Inside a servo motor, this part carries the shaft's rear bearing and the angle sensor, and must keep both in place when the rear cover is off. Distances run rearward from a 1 mm shoulder in the aluminium housing, where the bore widens from 52 to 54 mm; the cover's spigot starts at 4.3 mm. The 26 x 8 mm bearing spans -6 to 2 mm, its outer ring free to slide, with a spring 1 mm high behind it pushing with 81 N; the bearing's radial load is 84 N. A stator board with a 32.6 mm hole ends at -4.9 mm. The sensor's 36.83 mm rim spans 8 to 15 mm, its 33 mm body continues rearward, and a clamp needs M2.5 threads at radius 21 mm, at 5°, 175° and 270°; an earth screw sits at 45°. Wires pass at the top, 22 mm from the axis, over a 14 mm width. A 2 mm pin enters from below at 2 mm. It runs at up to 105 °C; 20,000 a year.

The plate must hold without the cover, so it is shrunk into the housing: its 4 mm thick rim measures 54.07 mm for a 54 mm bore. A380 matches the housing's aluminium, so heat does not loosen the fit. The spring pushes the plate away from its shoulder; the fit and a pin in a 2.2 mm hole, filled with retaining compound, resist that.

Die casting forms the boss, sensor cup, four posts and wire notch in one shot; turning finishes the seats. The shrink fit squeezes the bearing seat, so it is bored to 26.015 mm and the outer ring still slides. A 31 mm boss reaches forward into the stator board's hole.

The cup is bored 0.03 mm over the sensor's rim. The posts end 0.1 mm short of that rim, so a flat clamp presses on the sensor first. The notch is open at the edge, which lets the wires be laid in from outside.

CAD program (build123d, mm):

```python
"""Bearing plate.

z runs forward along the shaft and y is up. The housing's shoulder lies at z = -88, so a place d mm behind it is at z = -88 - d.
Angles run counterclockwise from x, as seen from the front.
"""

from dataclasses import dataclass
from math import cos, radians, sin, tan
from build123d import *

def polar(radius, angle):
    return radius * cos(radians(angle)), radius * sin(radians(angle))


def slope(height, angle):
    return height * tan(radians(angle))


STOCK = 0.4  # on the machined faces of a die casting
DRAFT_OUT = 1
LEAD_IN = 0.3
SLIP = 0.03  # clearance of the sensor's rim in its cup
PITCH = {2: 0.4, 2.5: 0.45, 3: 0.5, 4: 0.7, 8: 1}
BASE = (Align.CENTER, Align.CENTER, Align.MIN)
FLIP = Rot(0, 180, 0)


@dataclass(frozen=True)
class WaveWasher:
    """A split wave spring; it is sprung into its bore and clings there."""
    name: str
    outside: float
    inside: float
    strip: float
    waves: int
    fitted: float
    free: float

    @property
    def newtons(self):
        """Its force as fitted."""
        width, mean = (self.outside - self.inside) / 2, (self.outside + self.inside) / 2
        return 200000 * width * self.strip**3 * self.waves**4 * (self.free - self.fitted) / 2.4 / mean**3


@dataclass(frozen=True)
class Bearing:
    """A deep-groove ball bearing to ISO 15. Its journal is k5. Its seat is H7 once the plate is shrunk in, and is drawn SEAT_CLOSURE over the plain size."""
    name: str
    bore: float
    outside: float
    width: float
    inner_ring: float
    shoulder: float  # a shoulder outside this diameter touches the outer ring only
    washer: float = 0  # fitted height of the wave washer behind that ring
    wave: tuple = ()  # the washer's strip, waves and free height

    @property
    def spring(self):
        strip, waves, free = self.wave
        return WaveWasher(self.name, self.outside, self.shoulder + 0.1, strip, waves, self.washer, free)


B6000 = Bearing("6000", 10, 26, 8, 15.1, 21, 1, (0.4, 3, 2))
SERVO_FACE = 58
REAR_SPIGOT, PLATE_Z, PLATE = 54, -88, 4
PLATE_SHRINK, PLATE_PIN = 0.07, (2, 6)  # the bearing plate is shrunk in against its shoulder, and pinned from below
SEAT_CLOSURE = 0.015  # the floating bearing's seat is bored so much over size, as that shrink fit closes it
PLATE_PIN_PLAY = 0.2  # in the plate's drilled hole; retaining compound for 200 C fills it, holds the pin and seals it
REAR_BEARING_Z, PLATE_BOSS = -82, 31
RESOLVER = 36.83
RESOLVER_BODY = 33
RESOLVER_Z = -96
RESOLVER_RIM = 7
RESOLVER_PROUD = 0.1  # of its rim over the posts, so that the clamp bears on it
RESOLVER_RING, POST, POST_RADIUS, POST_ANGLES, EARTH_ANGLE = 40.6, 5.2, 21, (5, 175, 270), 45
WINDOW = (14, 20.6)  # for the wires in the bearing plate: width, lower edge
CLAMP_Z = RESOLVER_Z - RESOLVER_RIM
POST_Z = CLAMP_Z + RESOLVER_PROUD
PLATE_PIN_Z = PLATE_Z - PLATE / 2
POSTS = [polar(POST_RADIUS, angle) for angle in POST_ANGLES]
EARTH_POST = polar(POST_RADIUS, EARTH_ANGLE)
ALL_POSTS = [*POSTS, EARTH_POST]


def outline(points, plane=Plane.XY):
    with BuildSketch(plane) as sketch:
        with BuildLine():
            Polyline(*points, close=True)
        make_face()
    return sketch.sketch


def section(points):
    """Half a section through the z axis, from (diameter, z) points, to be revolved."""
    return outline([(d / 2, z) for d, z in points], Plane.XZ)


def level(z):
    return Plane.XY.offset(z)


def lead_in(d, z, way, inside=False, size=LEAD_IN):
    """The chamfered mouth of a diameter that begins at z and runs on toward way."""
    return [(d + (2 if inside else -2) * size, z), (d, z + way * size)]


def tapped_hole(size, depth, spare):
    """A blind hole down from z = 0: the thread to its depth, and the tap drill some spare pitches further."""
    drill, deep = size - PITCH[size], depth + spare * PITCH[size]
    return [(0, 0), (size, 0), (size, -depth), (drill, -depth), (drill, -deep), (0, -deep - slope(drill / 2, 20))]


WASHER_Z = REAR_BEARING_Z - B6000.width - B6000.washer
FLOATING_SEAT = B6000.outside + SEAT_CLOSURE
PLATE_SEAT = [*lead_in(FLOATING_SEAT, REAR_BEARING_Z, -1, True), (FLOATING_SEAT, WASHER_Z), (B6000.shoulder, WASHER_Z), (B6000.shoulder, WASHER_Z - 2)]
PLATE_RIM = [*lead_in(REAR_SPIGOT + PLATE_SHRINK, PLATE_Z, -1), (REAR_SPIGOT + PLATE_SHRINK, PLATE_Z - PLATE)]
RESOLVER_SEAT = [*lead_in(RESOLVER + SLIP, POST_Z, 1, True), (RESOLVER + SLIP, RESOLVER_Z), (RESOLVER_BODY, RESOLVER_Z)]
POST_THREAD = 6.5
FAR = 100
ON_UNDERSIDE = Pos(0, -SERVO_FACE / 2, PLATE_PIN_Z) * Rot(-90, 0, 0)  # z into the housing, along the plate's pin
PIN_HOLE = 7


def tap(size, depth, spare=3):
    with BuildPart() as part:
        revolve(section(tapped_hole(size, depth, spare)), Axis.Z)
    return part.part


def plate_cores():
    """What the die's front half forms under the parting: the end of the bearing's pocket, and the hole for the shaft."""
    with BuildPart() as part:
        revolve(section([(0, PLATE_Z + STOCK), (B6000.outside - 1.2, PLATE_Z + STOCK), (B6000.outside - 1.4, WASHER_Z + STOCK), (B6000.shoulder - 0.8, WASHER_Z + STOCK), (B6000.shoulder - 1, WASHER_Z - 2), (0, WASHER_Z - 2)]), Axis.Z)
    return [part.part]


def plate_casting():
    front, back, top, end, floor = PLATE_Z + STOCK, PLATE_Z - PLATE - STOCK, REAR_BEARING_Z + STOCK, POST_Z - STOCK, WASHER_Z - 2
    with BuildPart() as part:
        revolve(section([(B6000.outside - 0.7, top), (PLATE_BOSS, top), (PLATE_BOSS + 0.5, front), (REAR_SPIGOT + 1, front), (REAR_SPIGOT + 0.8, back), (RESOLVER_RING + 0.4, back), (RESOLVER_RING, end),
                         (RESOLVER - 0.6, end), (RESOLVER - 1.1, RESOLVER_Z - STOCK), (RESOLVER_BODY + 0.2, RESOLVER_Z - STOCK), (RESOLVER_BODY, floor), (0, floor), (0, front), (B6000.outside - 1.2, front)]), Axis.Z)
        with BuildSketch(level(back)):
            with Locations(*ALL_POSTS):
                Circle(POST / 2 + 0.2)
        extrude(amount=end - back, taper=DRAFT_OUT)
        with BuildSketch(level(front)):
            with Locations((0, WINDOW[1])):
                RectangleRounded(WINDOW[0], 10, 1.5, align=(Align.CENTER, Align.MIN))
        extrude(amount=back - front, taper=-DRAFT_OUT, mode=Mode.SUBTRACT)
        add(plate_cores(), mode=Mode.SUBTRACT)
    return part.part


PLATE_LAND = 49  # the rim is faced down to this diameter

back = PLATE_Z - PLATE
with BuildPart() as part:
    add(plate_casting())
    revolve(section([(0, REAR_BEARING_Z + 1), (PLATE_BOSS + 1, REAR_BEARING_Z + 1), (PLATE_BOSS + 1, REAR_BEARING_Z), *PLATE_SEAT, (0, PLATE_SEAT[-1][1])]), Axis.Z, mode=Mode.SUBTRACT)
    revolve(section([(PLATE_LAND, PLATE_Z + 1), (PLATE_LAND, PLATE_Z), *PLATE_RIM, (PLATE_LAND, back), (PLATE_LAND, back - 1), (FAR, back - 1), (FAR, PLATE_Z + 1)]), Axis.Z, mode=Mode.SUBTRACT)
    revolve(section([(0, POST_Z - 1), (FAR, POST_Z - 1), (FAR, POST_Z), *RESOLVER_SEAT, (0, RESOLVER_Z)]), Axis.Z, mode=Mode.SUBTRACT)
    with Locations(*[Pos(x, y, POST_Z) * FLIP for x, y in ALL_POSTS]):
        add(tap(2.5, POST_THREAD), mode=Mode.SUBTRACT)
    with Locations(ON_UNDERSIDE):
        Cylinder((PLATE_PIN[0] + PLATE_PIN_PLAY) / 2, PIN_HOLE, align=BASE, mode=Mode.SUBTRACT)

result = part.part
```
